Something must part a toy quadcopter's soft battery from the circuit board above it and stop everything in the bay from moving. 100,000 a year.

Datum: the body's centre, z = 0 at the body's seam, x toward the tail. Four posts end at z 0.2, at (±9.5, ±18.5). The board lies at z 1.6 on the same 1.7 mm screws. The cell, 37.5 x 25 x 8, is centred at y -3.2 on a door whose inner face is z -8.7. Beside it, at (-1, 13.35), lies a connector 9 x 4.8 x 7.2, with a 6 mm plug toward the nose. Its two 1.2 mm leads are soldered to the board at x -4.9, y 11.7 and 15, and run tailward; users will tug them. The connector must pass down through this piece.

The door's 2.4 mm pins lie in open-topped cradles at x -21, z -8.2, y ±16 to ±17.4. At 20 g the cell pushes with 2.7 N. Foam pads are 1.3 mm thick. The bay is 32 mm wide, from x -23.6 to 23.9, and its frame ends at z -2.5. The door's latch, 12 mm wide about y 0, stands in the tail end from x 19.4 on and reaches up to z -0.1. The cell's own leads cross its nose end below z -3.

The tray is a floor with ribs, because each thing in the bay needs a stop in a different place. ABS at 0.95 mm is stiff enough between four screws, and one mould forms every rib along the pull.

Its underside at z 0.2 leaves 0.9 mm above the cell. Two 1.3 mm foam pads fit there, squeezed by about a third: they stop rattle and let the pouch swell. End ribs 38.3 mm apart hold the cell, with ramps at their tips to lead it in. A long rib keeps it off the connector. Two tabs reach down to the door's pins and close their cradles.

The leads lie in a trough under the board. A saddle there leaves 1.0 mm for 1.2 mm leads, so the board's screws clamp them 12 mm from the solder, and a tug stops at the saddle. Behind it, a 9 x 5 mm window lets the connector through on end.

A straight side on the trough would run 0.03 mm into the 3.8 mm post at (9.5, 18.5). So below z 0.2 that side is hollowed to a radius of 2 mm about both posts beside it; that gives 0.1 mm of play and leaves at least 0.64 mm of wall beside the window.

CAD program (CadQuery, mm):

```python
"""Battery tray. The floor between cell and board. Its tabs shut the door's pins in, and its ribs stop cell, connector and door."""

import math
import cadquery as cq

DRAFT = 1
FIT = 0.1  # play of a located moulding, a side
SHELL_SCREW = (1.7, 6)
CLEAR = 0.2
BELLY, BAY_NOSE, BAY_TAIL, BAY_W, COAMING_Z = -10, -23.6, 23.9, 32, -2.5
HINGE_X = -21
HINGE_Z = -8.2
HINGE_D = 2.4
DOOR_T = 1.3
LATCH_W = 12
CELL_L = 37.5
CELL_W = 25
CELL_Y = -3.2
CELL_PLAY = 0.3
CELL_END_PLAY = 0.4
ROOF_Z, TRAY_WALL = 0.2, 0.95
FOAM_ROOM = 0.9
BOARD_Z = 1.6
POST_X, POST_Y, POST_D = 9.5, 18.5, 3.8
POSTS = [(x, y) for x in (-POST_X, POST_X) for y in (-POST_Y, POST_Y)]
POWER_X = -1
POWER_Y = 13.35
POWER_SOCKET = (9, 4.8, 7.2)
POWER_GRIP_L = 6
POWER_Z = BELLY + DOOR_T + POWER_SOCKET[2] / 2
PLUG_SEAT_Z = POWER_Z + POWER_SOCKET[2] / 2 + FOAM_ROOM
POWER_LEAD_D = 1.2
TROUGH, SADDLE_X, SADDLE_L, LEAD_SQUEEZE, WINDOW = (-9, 11, 6.6), 7, 3, 0.2, (9.5, 18.5, 5)  # trough and window: from, to, width


def at(points, shape):
    """The shape, once at each point."""
    return cq.Workplane("XY").pushPoints(points).eachpoint(lambda loc: shape.moved(loc))


def pin(d, root, tip, draft=DRAFT):
    """A boss or core pin on z, d across at its root and narrowing toward its tip."""
    way, length = math.copysign(1, tip - root), abs(tip - root)
    return cq.Solid.makeCone(
        d / 2, d / 2 - length * math.tan(math.radians(draft)), length, cq.Vector(0, 0, root), cq.Vector(0, 0, way)
    )


def rib(length, width, root, tip, draft=0.5):
    """A drafted block on z, length along x at its root."""
    lean = 2 * abs(tip - root) * math.tan(math.radians(draft))
    return (
        cq.Workplane("XY", origin=(0, 0, root))
        .rect(length, width)
        .workplane(offset=tip - root)
        .rect(length - lean, width - lean)
        .loft(ruled=True)
        .val()
    )


def trough(inset=0):
    """A dent in the tray, with the board's leads in it and the connector's foam under it, or the room so far inside it."""
    start, end, width = TROUGH
    dent = rib(end - start - 2 * inset, width - 2 * inset, ROOF_Z + TRAY_WALL, PLUG_SEAT_Z + inset, DRAFT)
    return at([((start + end) / 2, POWER_Y)], dent)


def cell_stop(width, tip):
    """A rib with its face on x = 0, toward -x, and a ramp at its tip that leads the cell in."""
    rows = ((ROOF_Z, 0, 1.5, width), (tip + 2, 0.07, 1.43, width - 0.14), (tip, 0.8, 1.41, width - 0.18))
    sections = [
        cq.Wire.makePolygon(
            [
                cq.Vector(face, -wide / 2, z),
                cq.Vector(back, -wide / 2, z),
                cq.Vector(back, wide / 2, z),
                cq.Vector(face, wide / 2, z),
            ],
            close=True,
        )
        for z, face, back, wide in rows
    ]
    return cq.Solid.makeLoft(sections, True)


side, top = (BAY_W + TRAY_WALL) / 2 + 0.2, ROOF_Z + TRAY_WALL
end, door = CELL_L / 2 + CELL_END_PLAY, BELLY + DOOR_T
thick = TRAY_WALL + 0.15

tray = (
    cq.Workplane("XY")
    .box(BAY_TAIL - BAY_NOSE, 2 * side + thick + 0.2, TRAY_WALL, centered=(True, True, False))
    .edges("|Z")
    .fillet(0.5)
    .translate(((BAY_NOSE + BAY_TAIL) / 2, 0, ROOF_Z))
)
tray = tray.union(
    cq.Workplane("XY", origin=(0, 0, ROOF_Z)).pushPoints(POSTS).circle(POST_D / 2 + 0.4).extrude(TRAY_WALL)
)
tray = tray.union(at(POSTS, pin(POST_D + 0.6, top, BOARD_Z)))

for y in (-side, side):
    tray = tray.union(at([(HINGE_X, y)], rib(HINGE_D + FIT, thick, ROOF_Z, HINGE_Z + HINGE_D / 2 + FIT, 0.55)))
    tray = tray.union(at([(0, y), (BAY_TAIL - 6.5, y)], rib(7, thick, ROOF_Z, COAMING_Z + FIT, 0.55)))

# the cell's leads pass under it
tray = tray.union(at([(-end - thick / 2, -1)], rib(thick, BAY_W - 8, ROOF_Z, -2.6, 0.55)))
tray = tray.union(
    cq.Workplane(obj=cell_stop(3, -5.8)).rotate((0, 0, 0), (0, 0, 1), 180).translate((-end, -BAY_W / 2 + 2, 0))
)
tray = tray.union(at([(end, -BAY_W / 2 + 4.5), (end, LATCH_W / 2 + 3.2)], cell_stop(3.2, door)))

# keeps the pouch from socket and plug
tray = tray.union(
    at([(2, CELL_Y + CELL_W / 2 + CELL_PLAY + thick / 2)], rib(CELL_L - 8, thick, ROOF_Z, door, 0.55))
)
reach, back = (POWER_SOCKET[0] + thick) / 2 + CELL_PLAY, POWER_Z + POWER_SOCKET[2] / 2
tray = tray.union(
    at(
        [(POWER_X + reach, POWER_Y), (POWER_X - reach - POWER_GRIP_L, POWER_Y)],
        rib(thick, 3, ROOF_Z, back - 1, 0.55),
    )
)

tray = tray.union(trough()).cut(trough(TRAY_WALL))
# hollows the trough's side round the posts beside it
tray = tray.cut(at([(-POST_X, POST_Y), (POST_X, POST_Y)], pin(POST_D + 2 * FIT, ROOF_Z, BELLY, -0.5)))
tray = tray.union(
    at(
        [(SADDLE_X, POWER_Y)],
        rib(SADDLE_L, TROUGH[2] - TRAY_WALL, ROOF_Z, BOARD_Z - POWER_LEAD_D + LEAD_SQUEEZE, 20),
    )
)
tray = tray.cut(
    cq.Workplane("XY")
    .box(WINDOW[1] - WINDOW[0], WINDOW[2], 2 * BOARD_Z)
    .translate(((WINDOW[0] + WINDOW[1]) / 2, POWER_Y, 0))
)
tray = tray.cut(
    cq.Workplane("XY").pushPoints(POSTS).circle((SHELL_SCREW[0] + CLEAR) / 2).extrude(2, both=True)
)

result = tray
```
